Job: close the space under a press table, in front of a water cooler and a valve block. It must come off from the front whenever they need service.

- Two upright steel plates stand left and right, inner faces 622.6 mm apart. Each has two M6 threads, 104 mm behind its front edge, 88 and 358 mm above the base plate.
- The table's underside is 421.9 mm above the base plate. Its front edge lies 96 mm behind those of the uprights.
- Bolt heads rise to 24.7 mm above the base plate beside each upright, 96 mm behind its front edge.
- The cooler's feet begin 186 mm behind the front edges.
- A loading arm's round drum stands in front of the space. Up to 120 mm above the base plate, its rim reaches 39 mm behind the front edges.
- The load is a knock from a foot or tool.
- Yearly need: 12. Dry hall.

Access decides the form. The cover is a shallow U in 1.9 mm steel whose 40 mm flanges point forwards. Its four screws go outwards from inside the U, so a key reaches them from the front, and the piece then draws forward from under the table and lifts out. Between the table's front edge and the drum's rim it has 96 - 39 = 57 mm, and it is 40 mm deep.

It is 390 mm high. The lower edge sits 28 mm above the base plate, 3.3 mm over the bolt heads. The upper edge stops 3.9 mm under the table.

The holes are 6.6 mm, 22 mm in front of the web, so an M6 button head stays clear of the bend. The flanges also stiffen the sheet's two upright edges.

Its width over the bends is 621.6 mm, which leaves 0.5 mm of play on each side. At the full 622.6 mm it would have none between the uprights, and could jam on its way in or out. Bending the flanges inwards would not help, as the web itself would be that wide. The screws draw the flanges out against the uprights.

CAD program (build123d, mm):

```python
"""Apron. Its flanges look forward, so that it comes off for the cooler and the valves.

It is drawn from the middle of the portal that the two uprights form: z = 0 is the floor, 300 below the base plate;
y = 0 lies 381.1 behind the uprights' front edges, and -y is the front.
"""

import functools
from dataclasses import dataclass
from build123d import *

PITCH = {3: 0.5, 4: 0.7, 5: 0.8, 6: 1, 8: 1.25, 10: 1.5, 12: 1.75, 20: 2.5}  # ISO 261
CLEAR = {3: 3.4, 4: 4.5, 5: 5.5, 6: 6.6, 8: 9, 10: 11, 12: 13.5}  # ISO 273, medium
COUNTERBORE = {3: 6.5, 8: 15, 10: 18}
CAP_HEAD = {3: 5.5, 4: 7, 5: 8.5, 6: 10, 8: 13, 10: 16, 12: 18}  # ISO 4762
CAP_KEY = {3: 2.5, 4: 3, 5: 4, 6: 5, 8: 6, 10: 8, 12: 10}
BUTTON_HEAD = {3: 5.7, 4: 7.6, 5: 9.5, 6: 10.5, 8: 14}  # ISO 7380
SUNK_HEAD = {4: 9, 5: 11.2, 6: 13.4, 8: 17.9}  # ISO 10642
SMALL_KEY = {3: 2, 4: 2.5, 5: 3, 6: 4, 8: 5}
CAP = "ISO4762"
BUTTON = "ISO7380"
ONE_WAY = "one-way security screw"
SHEET = 1.9  # 14 gauge steel, for all cladding
HIGH = (Align.CENTER, Align.CENTER, Align.MAX)
UP = (0, 0, 1)
BOTH = (-1, 1)


def at(x, y, z, way=UP):
    """A place whose z points along way."""
    return Plane((x, y, z), z_dir=way).location


def seen_from(frame, places):
    return [frame.inverse() * place for place in places]


def outline(plane, *corners):
    """A face through corners (u, v). A third number rounds the corner, or chamfers it if negative."""
    with BuildSketch(plane) as sketch:
        Polygon(*[corner[:2] for corner in corners], align=None)
        for u, v, size in [corner for corner in corners if len(corner) > 2]:
            vertex = sketch.vertices().sort_by_distance((u, v, 0))[0]
            fillet(vertex, size) if size > 0 else chamfer(vertex, -size)
    return sketch.sketch


def half_section(*corners):
    """The half section of a round piece, from corners (diameter, z), to revolve about z."""
    return outline(Plane.XZ, *[(corner[0] / 2, *corner[1:]) for corner in corners])


def folded(plane, thickness, radius, *points):
    """The section of a bent sheet: points run anticlockwise along its outer face, radius is the inner one."""
    runs = [(Vector(b) - Vector(a)).normalized() for a, b in zip(points, points[1:])]
    inward = [Vector(-run.Y, run.X) for run in runs]
    mitres = [inward[0], *[(a + b) / (1 + a.dot(b)) for a, b in zip(inward, inward[1:])], inward[-1]]
    inner = [tuple(Vector(point) + mitre * thickness)[:2] for point, mitre in zip(points, mitres)]
    rounded = lambda line, r: [line[0], *[(*point, r) for point in line[1:-1]], line[-1]]
    return outline(plane, *rounded(points, radius + thickness), *rounded(inner, radius)[::-1])


def bore(places, d, depth, start=0):
    """Holes along -z of each place, from start below it."""
    with Locations(*[place * Pos(0, 0, -start) for place in places]):
        Cylinder(d / 2, depth, align=HIGH, mode=Mode.SUBTRACT)


@dataclass
class Screws:
    """A set of like screws; each place is the middle of the face that bears on the work."""

    standard: str
    d: int
    length: int
    places: list

    part = property(lambda self: make_screw(self.standard, self.d, self.length))

    def passing(self, frame, depth, start=0):
        """Clearance holes in the piece that stands at frame."""
        bore(seen_from(frame, self.places), CLEAR[self.d], depth, start)

    def tapped(self, frame, start, depth):
        bore(seen_from(frame, self.places), self.d, depth, start)

    def countersunk(self, frame, depth):
        with Locations(*seen_from(frame, self.places)):
            CounterSinkHole(CLEAR[self.d] / 2, SUNK_HEAD[self.d] / 2, depth, 90)

    def counterbored(self, frame, depth):
        self.passing(frame, depth)
        bore(seen_from(frame, self.places), COUNTERBORE[self.d], self.d + 1, -self.d - 1)

    def threads(self, frame, start, depth, some=slice(None)):
        """The tapped holes of a bought unit that stands at frame."""
        return [thread(place, self.d, start, depth) for place in seen_from(frame, self.places[some])]


def thread(place, d, start, depth, male=False, pitch=None):
    ends = [[round(v, 3) for v in (place * Pos(0, 0, -z)).position] for z in (start, start + depth)]
    return {"male": male, "d": d, "pitch": pitch or PITCH[d], "from": ends[0], "to": ends[1]}


@functools.cache
def make_screw(standard, d, length):
    shank = [(0, -length), (d, -length, -0.1 * d)]
    if standard == CAP:
        top, key, head = d, CAP_KEY[d], [(d, 0), (CAP_HEAD[d], 0), (CAP_HEAD[d], d, -0.1 * d)]
    elif standard in (BUTTON, ONE_WAY):
        top, key, head = 0.55 * d, SMALL_KEY[d], [(d, 0), (BUTTON_HEAD[d], 0), (BUTTON_HEAD[d], 0.1 * d), (1.4 * d, 0.4 * d), (0.85 * d, 0.55 * d)]
    else:
        top, key, head = 0, SMALL_KEY[d], [(d, (d - SUNK_HEAD[d]) / 2), (SUNK_HEAD[d], 0)]
    with BuildPart() as screw:
        revolve(half_section(*shank, *head, (0, top)), Axis.Z)
        with BuildSketch(Plane.XY.offset(top)):
            if standard == ONE_WAY:
                Rectangle(2 * d, 0.2 * d)
            else:
                RegularPolygon(key / 2, 6, major_radius=False)
        extrude(amount=-0.45 * d, mode=Mode.SUBTRACT)
    return screw.part


PORTAL_X = -158
PORTAL_Y = 535
PORTAL_SPAN = 648
SIDE_T = 12.7
INNER = PORTAL_SPAN / 2 - SIDE_T  # from the portal's middle to a side frame
APRON_Y, APRON_LOW, APRON_TOP, APRON_FLANGE = 280, 328, 718, 40
APRON_PLAY = 0.5  # on each side, so that it slides between the uprights; the screws draw its flanges out
PORTAL_AT = Pos(PORTAL_X, PORTAL_Y, 0)
APRON_SCREWS = Screws(BUTTON, 6, 12, [at(PORTAL_X + u * (INNER - SHEET), APRON_Y - 22, z, (-u, 0, 0)) for u in BOTH for z in (APRON_LOW + 60, APRON_TOP - 60)])

back, half = APRON_Y - PORTAL_Y + SHEET, INNER - APRON_PLAY
with BuildPart() as apron:
    extrude(folded(Plane.XY.offset(APRON_LOW), SHEET, SHEET, (half, back - APRON_FLANGE), (half, back), (-half, back), (-half, back - APRON_FLANGE)), amount=APRON_TOP - APRON_LOW, dir=UP)
    APRON_SCREWS.passing(PORTAL_AT, SHEET, -APRON_PLAY)

result = apron.part
```
